The customer's tooling bolts to this part, and it turns with the reducer's hollow shaft. Heights are from the worm's plane.

Its face is at 88: outside 63 h8, bore 31.5 H7, eight M6 on a 50 mm circle. Underneath, the shaft ends at 70 with a 54 mm pilot that carries an O-ring at 66.5. The shaft has seven M5 threads on 43 mm, 45 degrees apart, and a 6 mm dowel in the eighth place. The bearing below reaches 62 and must not be touched. A lip seal for a 63 mm shaft sits between 71 and 80 and is already in place when this part goes in from above.

Loads are 140 N m, 2,500 N across the face and 3,500 N down onto it, at 290 rpm with dust and coolant about. Plan for 600 a year.

Tool flange and seal track are the same 63 mm cylinder, so it needs a hard, smooth surface over a tough body. C45 allows both: it is turned and drilled, then the track is induction-hardened and ground.

A skirt reaches down to 63.5 over the shaft's pilot. It centres the flange, covers the O-ring and stays 1.5 mm off the bearing. Its lower edge has a slim chamfer that passes the seal lip without cutting it.

The plate is 18 mm thick. The M5 heads are sunk 8 mm, so they lie 3 mm under the face, with 10 mm of steel below them. The M6 threads are 10 mm deep and blind, and stand midway between the M5 screws, which leaves about 2 mm of wall to each counterbore.

Should friction in the joint fail, the dowel sees 140 / 0.0215 = 6.5 kN, or 230 MPa of shear, which a hardened pin can take.

The part in build123d (millimetres):

```python
"""Output flange."""

import math
from build123d import *

def cos(degrees):
    return math.cos(math.radians(degrees))


PITCH = {4: 0.7, 5: 0.8, 6: 1, 8: 1.25}  # ISO coarse threads
CLEARANCE = {5: 5.5, 6: 6.6, 8: 9}
COUNTERBORE = {5: 9, 6: 11}
RUN_OUT = 2  # pitches of drilled hole under a blind thread
MOUTH = 0.3  # countersink of a hole, a side
EDGE, FACE_EDGE = 0.5, 0.8  # broken edge; chamfer of the flange's face, outside and at the bore
COUNTERBORE_BREAK = 0.25
LEAD_IN = (0.5, 1.4)
ON_CORNERS = [22.5 + 45 * k for k in range(8)]
DOWEL_D = 6
FLANGE_D, FLANGE_BORE, FLANGE_Z, TOOL_CIRCLE, TOOL_DEPTH = 63, 31.5, 88, 50, 10  # diameters of ISO 9409-1-50, eight M6
FLANGE_CIRCLE, FLANGE_HEAD_Z = 43, 80
HUB_Z = 70
SKIRT_D = 54
SKIRT_Z = 63.5
FLANGE_SCREW_ANGLES = range(45, 360, 45)  # the dowel takes the eighth place
FLANGE_OUTSIDE = [(FLANGE_D, SKIRT_Z, LEAD_IN), (FLANGE_D, FLANGE_Z, FACE_EDGE)]
FLANGE_INSIDE = [(SKIRT_D, SKIRT_Z, LEAD_IN), (SKIRT_D, HUB_Z), (FLANGE_BORE, HUB_Z, EDGE), (FLANGE_BORE, FLANGE_Z, FACE_EDGE)]


def broken(corners):
    """The points of a closed outline with its chamfers cut. A pair gives a chamfer's two legs."""
    points = []
    for k, (d, z, *size) in enumerate(corners):
        if not size:
            points.append((d, z))
            continue
        legs = size[0] if isinstance(size[0], tuple) else size * 2
        for (d1, z1, *_), leg in zip((corners[k - 1], corners[(k + 1) % len(corners)]), legs):
            share = leg / math.hypot((d1 - d) / 2, z1 - z)
            points.append((d + (d1 - d) * share, z + (z1 - z) * share))
    return points


def outline(outside, inside=None):
    """The points round a turned piece's half section: up the outside and down the inside."""
    inside = inside or [(0, outside[0][1]), (0, outside[-1][1])]
    turned = [(*c[:2], c[2][::-1]) if len(c) > 2 and isinstance(c[2], tuple) else c for c in inside[::-1]]
    return broken(outside + turned)


def half_section(outside, inside=None):
    with BuildSketch(Plane.XZ) as section:
        with BuildLine():
            Polyline([(d / 2, z) for d, z in outline(outside, inside)], close=True)
        make_face()
    return section.sketch


def drilled(d, depth):
    CounterSinkHole(d / 2, d / 2 + MOUTH, depth, counter_sink_angle=90)


def tapped(d, depth):
    drilled(d, depth)
    Hole((d - PITCH[d]) / 2, depth + RUN_OUT * PITCH[d])


def counterbored(d, sunk, depth):
    """The hole for a sunk cap screw."""
    Hole(CLEARANCE[d] / 2, depth)
    CounterSinkHole(COUNTERBORE[d] / 2, COUNTERBORE[d] / 2 + COUNTERBORE_BREAK, sunk, counter_sink_angle=90)


def circle(d, angles, z=0):
    """Places on a bolt circle."""
    return [(d / 2 * cos(a), d / 2 * cos(a - 90), z) for a in angles]


with BuildPart() as flange:
    revolve(half_section(FLANGE_OUTSIDE, FLANGE_INSIDE), Axis.Z)
    with Locations(*circle(FLANGE_CIRCLE, FLANGE_SCREW_ANGLES, FLANGE_Z)):
        counterbored(5, FLANGE_Z - FLANGE_HEAD_Z, FLANGE_Z - SKIRT_Z)
    with Locations(*circle(FLANGE_CIRCLE, [0], FLANGE_Z)):
        drilled(DOWEL_D, FLANGE_Z - SKIRT_Z)
    with Locations(*circle(TOOL_CIRCLE, ON_CORNERS, FLANGE_Z)):
        tapped(6, TOOL_DEPTH)

result = flange.part
```
